A deck is wanted to tie together the top of a buggy's rear end, 600 a year. Count from the car's middle line, level with the front pair of M4 screws that hold the deck on two bulkheads. Those screws lie at 0 and 50 mm back, 27 mm out; the bulkheads reach 33.5 mm out. On top, by M4 screws from below, stand the damper brackets (8 mm ahead and 34 mm back, 50 mm out) and the wing mounts (66 and 126 mm back, 42 mm out). Below hang the exhaust's mounts (106 mm back, 28 mm out) and the bumper (145 mm back, 30 mm out), all M4. A 19 mm exhaust pipe passes down 106 mm back, 5 mm left, and two of 12.7 mm rise beside the deck 106 mm back, 58 mm out. The gearbox, 44 mm wide, stands higher than the deck's underside from 9 mm ahead forward. A landing pulls one damper bracket up with 1.7 kN.

Everything bolts to one level, so a flat plate is enough, and the laser cuts it without a tool. The holes are drilled in a jig, with countersinks below for the screws that hold the brackets and wing mounts.

The thickness comes from the damper bracket, which pulls upward 23 mm outside the bulkhead's screws: 1.7 kN x 23 = 39 N m. Over the 61 mm of plate beside the bracket, less a 4.5 mm screw hole, 4.76 mm gives 213 mm³ and about 183 MPa. 5052-H32 typically yields near 193 MPa, which leaves only 5% in hand, and no more than about 160 MPa is guaranteed, so a landing can bend the deck in that alloy. It must be cut from 6061-T6 of the same thickness, which is guaranteed for 240 MPa; the plate has no bends that this harder sheet would crack in.

The outline follows the neighbours. It is 112 mm wide at the damper brackets and 97 mm behind them, which leaves 3 mm to the rising exhaust pipes. A notch at the front clears the gearbox. A 38 mm wide slot from the rear lets the exhaust pipe through with at least 4 mm beside it, and leaves two arms for the exhaust mounts, wing mounts and bumper. The window between the bulkheads only saves weight.

The model, in OpenSCAD:

```openscad
// Rear deck. x runs rearward from the car's front axle, so the brief's datum, the front pair of
// bulkhead screws, lies at x = 554; -y is left, and z = 0 is the underside.

$fn = 96;
eps = 0.01;

SCREW = 4;
CLEARANCE = 4.5;

PLATE_T = 4.76;
REAR_BULKHEAD_Y = 22.5;
REAR_BULKHEAD_SCREWS = [for (x = [554, 604], s = [-1, 1]) [x, s * (REAR_BULKHEAD_Y + 4.5)]];
BRACKET_Y = 50;
WING_MOUNT_Y = 42;
BRACKET_FEET = [546, 588];
WING_MOUNT_FEET = [620, 680];
SILENCER_X = 660;
HANGER_Y = 28;
REAR_BUMPER_SCREWS = [for (y = [-30, 30]) [699, y]];
REAR_DECK_SIDE = [
    [566, 19, 8], [537, 24, 3], [537, 56, 5], [598, 56, 6],
    [610, 48.5, 6], [706, 48.5, 6], [706, 19, 4], [625, 19, 10]
];

function unit(v) = v / norm(v);
function xy(c) = [c[0], c[1]];

// The arc of radius r that rounds corner p between its neighbours a and b.
function corner_arc(a, p, b, r) =
    let (
        u = unit(a - p),
        v = unit(b - p),
        half = acos(u * v) / 2,
        centre = p + unit(u + v) * r / sin(half),
        start = p + u * r / tan(half) - centre,
        from = atan2(start[1], start[0]),
        sweep = (cross(u, v) < 0 ? 1 : -1) * (180 - 2 * half),
        n = max(2, ceil($fn * abs(sweep) / 360))
    )
    [for (i = [0 : n]) centre + r * [cos(from + sweep * i / n), sin(from + sweep * i / n)]];

// Corners of one half, followed by their mirror image in y.
function both(half) = concat(
    half,
    [for (i = [len(half) - 1 : -1 : 0]) [half[i][0], -half[i][1], half[i][2]]]
);

// A profile through corners [x, y, radius].
module outline(corners) {
    n = len(corners);
    polygon([
        for (k = [0 : n - 1])
            each corner_arc(
                xy(corners[(k + n - 1) % n]),
                xy(corners[k]),
                xy(corners[(k + 1) % n]),
                corners[k][2]
            )
    ]);
}

module rect(x0, x1, y0, y1, radius) {
    outline([[x0, y0, radius], [x1, y0, radius], [x1, y1, radius], [x0, y1, radius]]);
}

module drilled(points, d, depth) {
    for (p = points)
        translate([p[0], p[1], -eps])
            cylinder(d = d, h = depth + 2 * eps);
}

// Clearance holes for countersunk screws, with their heads at the underside.
module sunk(points, d, depth) {
    head = 1.12 * d + 0.05;
    hole = CLEARANCE / 2;
    for (p = points)
        translate([p[0], p[1], 0])
            rotate_extrude()
                polygon([
                    [0, -1], [head, -1], [head, 0], [hole, head - hole],
                    [hole, depth + eps], [0, depth + eps]
                ]);
}

difference() {
    linear_extrude(height = PLATE_T)
        difference() {
            outline(both(REAR_DECK_SIDE));
            rect(576, 614, -14, 14, 8);
        }

    for (s = [-1, 1]) {
        sunk([for (x = BRACKET_FEET) [x, s * BRACKET_Y]], SCREW, PLATE_T);
        sunk([for (x = WING_MOUNT_FEET) [x, s * WING_MOUNT_Y]], SCREW, PLATE_T);
        drilled([[SILENCER_X, s * HANGER_Y]], CLEARANCE, PLATE_T);
    }
    drilled(concat(REAR_BULKHEAD_SCREWS, REAR_BUMPER_SCREWS), CLEARANCE, PLATE_T);
}
```
